On top of the forearm pad of a hand exoskeleton, a small rod actuator pulls cords back from the hand with up to 42 N; this part holds it. From the middle of the pad's flat, 47 by 38 mm, with X toward the hand and Z up, the actuator's rear eye sits at X -10, Z 11. The eye is 8 mm wide and takes an M4 bolt along Y. The housing is 15 mm wide, reaches 7.5 mm below its axis, and slopes 1.5 degrees down toward the hand. The cords hold it down in use, but it must tilt up 12 degrees during fitting. Two M3 screws stand up from the flat at X 0, Y ±14.5. Between them, two rows of 37 V-grooves at 1 mm pitch, 0.9 mm wide and 0.7 mm deep, cover Y 7.7 to 11 on each side. Cord tension is set by shifting the actuator at least 10 mm either way. Yearly need: 40.

The pull should not depend on screw friction, so the foot has 13 ribs in each row that sit in the pad's grooves: 42 N over 26 ribs is 1.6 N each. They stay fully engaged over 12 mm of shift either way, and two slots 36 mm long let the screws follow.

The pull acts 11 mm up and tips the bracket forward with 42 × 11 = 462 N mm. Shifted 12 mm back, the foot still reaches 11 mm ahead of the screws, which then need 42 N to resist it, plus up to 56 N against the slope of the ribs: it lifts the foot with 27 N, 23 mm behind the front edge, and 27 × 23 / 11 = 56. That is 98 N in all, or 49 N a screw.

Two triangular cheeks, 2.2 mm thick, stand 0.4 mm clear of the housing. Bosses run inward from them to within 0.1 mm of the eye, so the bolt is carried close to its load. A narrow bed under the housing, about 30 mm ahead of the eye, sets the slope. Nothing closes over the top, which leaves the actuator free to tilt up.

It is printed in tough resin with the cheeks up; at 40 a year a mould would not pay.

The model, in FreeCAD:

```python
"""Upper bracket."""

import math
import FreeCAD as App
import Part
from FreeCAD import Vector

ELBOW_X = -126
ELBOW_Z = 23
FOREARM_SEAT = 34
ARM_TAPER = 3
RAIL_Y, RAIL_PITCH, BRACKET_T, CHEEK_IN, CHEEK_OUT = 14.5, 16, 2, 7.9, 10.1
RACK_PITCH = 1
RACK_RIBS = 13
RACK_W = 0.9
RACK_H = 0.7
RACK_Y = (7.7, 11)
EYE_H = 11
UPPER_EYE_X = -10
UPPER_AIM = (20, 33.4)
ACTUATOR_BED = 5
LEAD_IN = 0.3  # at the mouths of holes


def corners(points):
    """For points (x, y) or (x, y, radius): each corner's start, middle and end."""
    spots, out = [Vector(*p[:2]) for p in points], []
    for k, p in enumerate(points):
        here = spots[k]
        if len(p) < 3:
            out.append((here, None, here))
            continue
        a = (here - spots[k - 1]).normalize()
        b = (spots[(k + 1) % len(spots)] - here).normalize()
        turn = a.getAngle(b)
        run = p[2] * math.tan(turn / 2)
        middle = here + (b - a).normalize() * (p[2] * (1 / math.cos(turn / 2) - 1))
        out.append((here - a * run, middle, here + b * run))
    return out


def outline(points):
    """A face bounded by lines and tangent arcs through the points."""
    turns, edges = corners(points), []
    for k, (start, middle, end) in enumerate(turns):
        if middle is not None:
            edges.append(Part.Arc(start, middle, end).toShape())
        following = turns[(k + 1) % len(turns)][0]
        if (following - end).Length > 1e-6:
            edges.append(Part.LineSegment(end, following).toShape())
    return Part.Face(Part.Wire(edges))


def oval(x0, x1, width, y=0):
    r = width / 2
    return outline([(x0, y - r, r), (x1, y - r, r), (x1, y + r, r), (x0, y + r, r)])


def rectangle(x0, x1, y0, y1, r):
    return outline([(x0, y0, r), (x1, y0, r), (x1, y1, r), (x0, y1, r)])


def upward(face, z0, z1):
    """Extrudes a plan (x, y) from z0 to z1."""
    return face.translated(Vector(0, 0, z0)).extrude(Vector(0, 0, z1 - z0))


def across(face, y0, y1):
    """Extrudes a side view (x, z) from y0 to y1."""
    side = face.rotated(Vector(0, 0, 0), Vector(1, 0, 0), 90)
    return side.translated(Vector(0, y0, 0)).extrude(Vector(0, y1 - y0, 0))


def block(x0, x1, y0, y1, z0, z1):
    return Part.makeBox(x1 - x0, y1 - y0, z1 - z0, Vector(x0, y0, z0))


def peg(d, a, b):
    a, b = Vector(*a), Vector(*b)
    return Part.makeCylinder(d / 2, (b - a).Length, a, b - a)


def mouth(d, at, inward):
    """The lead-in of a hole."""
    return Part.makeCone(d / 2 + LEAD_IN, d / 2 - LEAD_IN, 2 * LEAD_IN, Vector(*at), Vector(*inward))


def pointed(origin, x, z):
    """A place at origin, turned about Y until its X points at (x, z)."""
    angle = math.degrees(math.atan2(origin.z - z, x - origin.x))
    return App.Placement(origin, App.Rotation(Vector(0, 1, 0), angle))


TAPER = App.Placement(Vector(ELBOW_X, 0, ELBOW_Z), App.Rotation(Vector(0, 1, 0), ARM_TAPER))
RAIL = TAPER * App.Placement(Vector(0, 0, FOREARM_SEAT - ELBOW_Z), App.Rotation())
UPPER = pointed(RAIL.multVec(Vector(UPPER_EYE_X, 0, EYE_H)), *UPPER_AIM)


def serration(z, count, inset):
    """Two rows of V ribs that hang from the height z."""
    width = RACK_Y[1] - RACK_Y[0] - 2 * inset
    rib = across(outline([(-RACK_W / 2, z), (0, z - RACK_H), (RACK_W / 2, z)]), -width / 2, width / 2)
    return [
        rib.translated(Vector((k - (count - 1) / 2) * RACK_PITCH, s * sum(RACK_Y) / 2, 0))
        for s in (-1, 1)
        for k in range(count)
    ]


x = UPPER_EYE_X
actuator = RAIL.inverse() * UPPER

h, front = EYE_H, 23
plate = upward(rectangle(min(-front, x - 7), front, -18.5, 18.5, 6), 0, BRACKET_T)
bed = block(front - x - ACTUATOR_BED - 0.5, front - x - 0.5, -6, 6, -9, -7.5)  # the actuator's bed
solids = [bed.transformed(actuator.toMatrix())]
solids += serration(0, RACK_RIBS, 0.2)
cuts = [peg(4.2, (x, -20, h), (x, 20, h))]

cheek = outline([(x - 5.5, 1), (x - 5.5, h + 7, 4), (x + 8, h + 7, 10), (front - 0.5, BRACKET_T + 0.8), (front - 0.5, 1)])
window = outline([(x + 7, BRACKET_T + 1.5, 1), (x + 7, h + 4, 1), (front - 8.5, BRACKET_T + 1.5, 1)])
for s in (-1, 1):
    cuts.append(upward(oval(-RAIL_PITCH - 2, RAIL_PITCH + 2, 3.4, s * RAIL_Y), 0, BRACKET_T))
    y0, y1 = sorted((s * CHEEK_IN, s * CHEEK_OUT))
    solids.append(across(cheek, y0, y1).cut(across(window, y0, y1)))
    solids.append(peg(8, (x, s * 4.7, h), (x, s * CHEEK_IN, h)))
    solids.append(Part.makeCone(3.4, 4, 0.6, Vector(x, s * 4.1, h), Vector(0, s, 0)))
    cuts.append(mouth(4.2, (x, s * CHEEK_OUT, h), (0, -s, 0)))

part = plate.multiFuse(solids).removeSplitter()
for tool in cuts:
    part = part.cut(tool)

result = part.removeSplitter()
Part.show(result)
```
